- Carries one crankshaft of a six-legged walking robot. The shaft has a gear on one side of a thin plate and a crank at each end.
- Datum: the plate's mid-plane, on the shaft's axis.
- Plate: 0.8 mm bronze with a 3.05 mm hole. A 1.0 mm setting wire passes through it 2.9 mm from the axis, and must stay free.
- Shaft: steel, 1.96 mm.
- Gear face at -0.8 mm; inner face of the far crank at +4.1 mm. These two faces also locate the shaft endways.
- Load: up to 4.6 N across the shaft at 8.2 mm on either side, with a tilting moment of 6.5 N mm.
- Speed: about 700 rpm, oiled by hand, open to room air.
- Needed: six a year.

The crank forces act 8.2 mm out from a plate only 0.8 mm thick, so tilt decides the length. With 0.04 mm of play, a bore as long as the plate is thick would let the shaft lean almost 3 degrees. I use nearly all the room between gear and crank: 4.7 mm, which cuts the lean to half a degree.

The material is phosphor bronze, which runs well on steel with a drop of oil and solders to the plate. The bush is turned and its 2.0 mm bore reamed in one chucking, so bore and seat are concentric.

The 3.0 mm body fits the hole. A flange 3.6 mm across and 0.3 mm thick stops it against the plate on the gear's side and stays clear of the setting wire. It leaves 0.1 mm to the gear, and the other end leaves 0.1 mm to the crank.

At worst the near half of the bore takes (4.6 x 11.0 + 6.5) / 2.35 = 24 N, or about 5 MPa.

The model, in CadQuery:

```python
"""Bush, along z toward the far crank. z = 0 is the plate's face on the gear's side; the plate's mid-plane is at z = 0.4."""

import cadquery as cq

SHEET = 0.8  # thickness of the plate
LEAD_IN = 0.2  # chamfer on the end of a turned piece or wire that goes into a hole
BUSH_BORE = 2.0
BUSH_D = 3.0
BUSH_FLANGE_D = 3.6
BUSH_FLANGE_H = 0.3
WEB_X = 4.1
GEAR_PLAY = 0.1

result = (
    cq.Workplane("XY")
    .circle(BUSH_D / 2)
    .extrude(WEB_X - GEAR_PLAY + SHEET / 2)
    .faces(">Z")
    .edges()
    .chamfer(LEAD_IN)
    .faces("<Z")
    .workplane()
    .circle(BUSH_FLANGE_D / 2)
    .extrude(BUSH_FLANGE_H)
    .faces("<Z")
    .workplane()
    .hole(BUSH_BORE)
)
```
